Twenty a year, four on each helicopter, all alike: two carry the equipment box on the nose tube, and two carry the tail surfaces on the boom.

Datum is the tube's axis. Both tubes are 25 mm outside with a 1 mm wall, and must be neither drilled nor dented. The box or the tail lies flat 19 mm above the axis, and has 3.4 mm holes 14 mm to either side. On the forward one at the tail two brace eyes also attach, on one M3 bolt that runs across, 20 mm below the axis. Their inner faces are 15 mm apart.

The box weighs 1 kg, so a 3 g landing puts 15 N on each of its two. When the tail is lifted, the braces may pull 1,000 N along the boom; a slip then does no harm. Position and angle, set on assembly, must survive vibration.

The tube mustn't be drilled, so the clamp grips all round: a 25 mm bore, slit at the bottom and pulled together by one M3 screw. A width of 10 mm spreads the grip over a 1 mm wall.

The ring has 3.5 mm of metal. Above it the body widens to a flat 38 mm pad, 19 mm over the axis, with two M3 threads 14 mm from the middle. They are 8 deep and still leave over 3 mm to the bore.

Below, a lug 15 mm wide is split by a 3.2 mm slit. The pinch hole crosses it 20 mm under the axis, so on the forward tail clamp a longer bolt pinches and holds both brace eyes at once. That lets all four be the same piece.

It is a constant outline, milled from 6061 plate. 15 N asks for nothing stronger; the braces' pull may make the forward one slip.

The part in FreeCAD (millimetres):

```python
"""Tube clamp. The tube's axis is z, and y points up: CLAMP_PINCH_Z is a height along y."""

import FreeCAD as App
import Part
from FreeCAD import Vector

PITCH = {2.5: 0.45, 3: 0.5, 4: 0.7, 5: 0.8, 6: 1.0, 8: 1.25}
CLEAR = {2.5: 2.9, 3: 3.4, 4: 4.5, 5: 5.5}
TUBE_D = 25
CLAMP_W, CLAMP_TOP, CLAMP_SCREW_X, CLAMP_PINCH_Z, CLAMP_LUG, CLAMP_SLIT = 10, 19, 14, -20, 7.5, 3.2
X, Y, Z = Vector(1, 0, 0), Vector(0, 1, 0), Vector(0, 0, 1)
BOTH = (-1, 1)


def outline(points, z=0):
    corners = [Vector(x, y, z) for x, y in points]
    return Part.Face(Part.makePolygon([*corners, corners[0]]))


def mirrored(half):
    return [*half, *[(-x, y) for x, y in reversed(half)]]


def drill(part, points, way, d, depth):
    return part.cut([Part.makeCylinder(d / 2, depth, Vector(*p), way) for p in points])


def tap(part, points, way, d, depth):
    """Blind threads; the tap drill runs two pitches further."""
    part = drill(part, points, way, d, depth)
    return drill(part, points, way, d - PITCH[d], depth + 2 * PITCH[d])


top = CLAMP_TOP
back = -CLAMP_W / 2

# The ring's seam is turned up into the block
ring = Part.makeCylinder(16, CLAMP_W, Vector(0, 0, back)).rotated(Vector(0, 0, 0), Z, 90)
block = outline(mirrored([(15, 2), (19, 8), (19, top)]), back).extrude(Z * CLAMP_W)
lugs = Part.makeBox(2 * CLAMP_LUG, 16, CLAMP_W, Vector(-CLAMP_LUG, CLAMP_PINCH_Z + 3 - 8, back))
clamp = ring.multiFuse([block, lugs]).removeSplitter()

# Edges along z where the block and the lugs meet the ring
corners = [
    e for e in clamp.Edges
    if abs(e.CenterOfMass.z) < 0.01 and -16 < e.CenterOfMass.y < 6 and abs(e.CenterOfMass.y) > 1
]
clamp = clamp.makeFillet(3.5, corners)

clamp = clamp.cut(Part.makeCylinder(TUBE_D / 2, CLAMP_W, Vector(0, 0, back)))
clamp = clamp.cut(Part.makeBox(CLAMP_SLIT, 20, CLAMP_W, Vector(-CLAMP_SLIT / 2, CLAMP_PINCH_Z - 10, back)))
clamp = tap(clamp, [(s * CLAMP_SCREW_X, top, 0) for s in BOTH], -Y, 3, 8)
clamp = drill(clamp, [(CLAMP_LUG, CLAMP_PINCH_Z, 0)], -X, CLEAR[3], 2 * CLAMP_LUG)

result = clamp.removeSplitter()
Part.show(result)
```
